To remove backlash, a robot's roll pinion is split into two halves that springs turn against each other. Design the loose half. The fixed half exists.

Datum: the joint face between them, on the pinion's axis, with z into the loose half. The loose half turns on a 20 mm stub. Both have 58 teeth of module 1.5, with a tooth on +x; this one covers the gear's last 6.5 mm of width. Two springs, 10 mm across, 19 long and 16 when fitted at 239 N, lie half in each piece, parallel to y at x = ±29. Slotted pins, 4×14 mm, each standing 5.2 mm out of its own half, hold their ends: this half's at (29, −10) and (−29, 10), the fixed half's at (29, 10) and (−29, −10). Two collars stand on the fixed half at (0, ±28): 7 mm sleeves, 6.6 long, under 12 mm heads. A 4 mm fitter's pin passes at 26 mm radius, 55°. The casing allows 92 mm across and 12.5 mm of depth. Greased; 2,000 yearly.

The springs give 2 × 239 × 0.029 = 13.9 N m, or 320 N at the teeth, all the time. That calls for hard flanks: 42CrMo4, turned, hobbed, and induction hardened at the teeth, with the bore ground last.

The piece is 9 mm thick: 6.5 mm of teeth, and a 72 mm hub 2.5 mm proud of them. The spring pockets are 12 mm wide and 5.4 mm deep, so the springs lie free, with 3.6 mm of floor behind. Only at its far end does a pocket reach past the hub, by 0.7 mm; 1.1 mm of floor is left there, where no spring presses. Each pocket is shortened at its own pin and cradles the pin's back 1 mm deep; in the floor alone the spring would tilt it. The pin holes are drilled from the back first, while the drill still has full metal.

The collars' holes are 7.8 mm, which lets the halves turn slightly. Their heads sit in pockets 2.9 mm deep. That leaves 6.1 mm under a 6.6 mm sleeve, so the collars hold this half with 0.5 mm of play and can't clamp it.

CAD program (CadQuery, mm):

```python
"""Sprung pinion. The joint face, the brief's datum, lies at z = 126.5 here; the piece rises from it along +z."""

import math
import cadquery as cq

LEAD_IN = 0.5


def polar(radius, angle):
    return radius * math.cos(math.radians(angle)), radius * math.sin(math.radians(angle))


# Involute spur teeth, 20 degrees, with a tooth on +x.
MODULE = 1.5
TEETH = 58
START = 126.5
TEETH_END = 133
BACKLASH = 0.08
RADIUS = MODULE * TEETH / 2
TIP = MODULE * (TEETH + 2)


def half_tooth(r):
    """Half a tooth's thickness at radius r, in degrees."""
    pressure = math.radians(20)
    there = math.acos(min(RADIUS * math.cos(pressure) / r, 1))
    return math.degrees((math.pi * MODULE / 2 - BACKLASH) / (2 * RADIUS) + math.tan(pressure) - pressure - math.tan(there) + there)


def gaps():
    """What the hob takes away."""
    root, top, step = RADIUS - 1.25 * MODULE, TIP / 2 + 0.2, 360 / TEETH
    radii = (root, (root + top) / 2, top)
    near = [polar(r, half_tooth(r)) for r in radii]
    far = [polar(r, step - half_tooth(r)) for r in radii]
    gap = (
        cq.Workplane("XY", origin=(0, 0, START))
        .moveTo(*near[0])
        .threePointArc(near[1], near[2])
        .lineTo(*far[2])
        .threePointArc(far[1], far[0])
        .close()
        .extrude(TEETH_END - START)
        .val()
    )
    return cq.Workplane("XY").polarArray(0, 0, 360, TEETH).eachpoint(lambda loc: gap.moved(loc))


COLLAR_SCREWS = [(0, 28), (0, -28)]
ROLL_OUTLET_OUT = 26
SPRING_OUT = 29
SPRING_D = 10
SPRING_FITTED = 16
SPRING_PIN = 4
SPRING_PINS = [(SPRING_OUT, -(SPRING_FITTED + SPRING_PIN) / 2), (-SPRING_OUT, (SPRING_FITTED + SPRING_PIN) / 2)]
PINION_HALF = 9
PINION_WEB = 72
PINION_BORE = 20
SPRING_POCKET = 5.4
SPRING_PIN_BED = 1  # the pocket's end wall cradles the back of its own pin this deep, so that the spring can't tilt the pin
COLLAR_PLAY = 0.5  # under the collars' heads, more than the lengths scatter: they never clamp the sprung half
LINE_UP_D = 4
LINE_UP = polar(ROLL_OUTLET_OUT, 55)
END = START + PINION_HALF


def spring_pockets():
    """Each half of the split pinion holds half of both springs, with room for their free length, and the pin behind one end of each; its holes are drilled first, from the back."""
    width = SPRING_D + 2
    short = (width - SPRING_PIN) / 2 + SPRING_PIN_BED
    length = SPRING_FITTED + SPRING_PIN - short
    joint = cq.Workplane("XY", origin=(0, 0, START))
    pins = joint.pushPoints(SPRING_PINS).circle(SPRING_PIN / 2).extrude(PINION_HALF)
    slots = (
        joint.pushPoints([(SPRING_OUT, short / 2), (-SPRING_OUT, -short / 2)])
        .slot2D(length + width, width, 90)
        .extrude(SPRING_POCKET)
    )
    return pins.union(slots)


COLLAR_SHANK_END = 133.1
COLLAR_POCKET = END - COLLAR_SHANK_END + COLLAR_PLAY

tip, web, bore = TIP / 2, PINION_WEB / 2, PINION_BORE / 2
blank = (
    cq.Workplane("XZ")
    .polyline([
        (bore + LEAD_IN, START),
        (tip - LEAD_IN, START),
        (tip, START + LEAD_IN),
        (tip, TEETH_END - LEAD_IN),
        (tip - LEAD_IN, TEETH_END),
        (web, TEETH_END),
        (web, END - LEAD_IN),
        (web - LEAD_IN, END),
        (bore + LEAD_IN, END),
        (bore, END - LEAD_IN),
        (bore, START + LEAD_IN),
    ])
    .close()
    .revolve(360, (0, 0, 0), (0, 1, 0))
)

joint = cq.Workplane("XY", origin=(0, 0, START))
collar_holes = joint.pushPoints(COLLAR_SCREWS).circle(7.8 / 2).extrude(PINION_HALF)
line_up_hole = joint.pushPoints([LINE_UP]).circle(LINE_UP_D / 2).extrude(PINION_HALF)
collar_pockets = (
    cq.Workplane("XY", origin=(0, 0, END))
    .pushPoints(COLLAR_SCREWS)
    .circle(13.5 / 2)
    .extrude(-COLLAR_POCKET)
)

result = (
    blank
    .cut(spring_pockets())
    .cut(collar_holes)
    .cut(line_up_hole)
    .cut(collar_pockets)
    .cut(gaps())
)
```
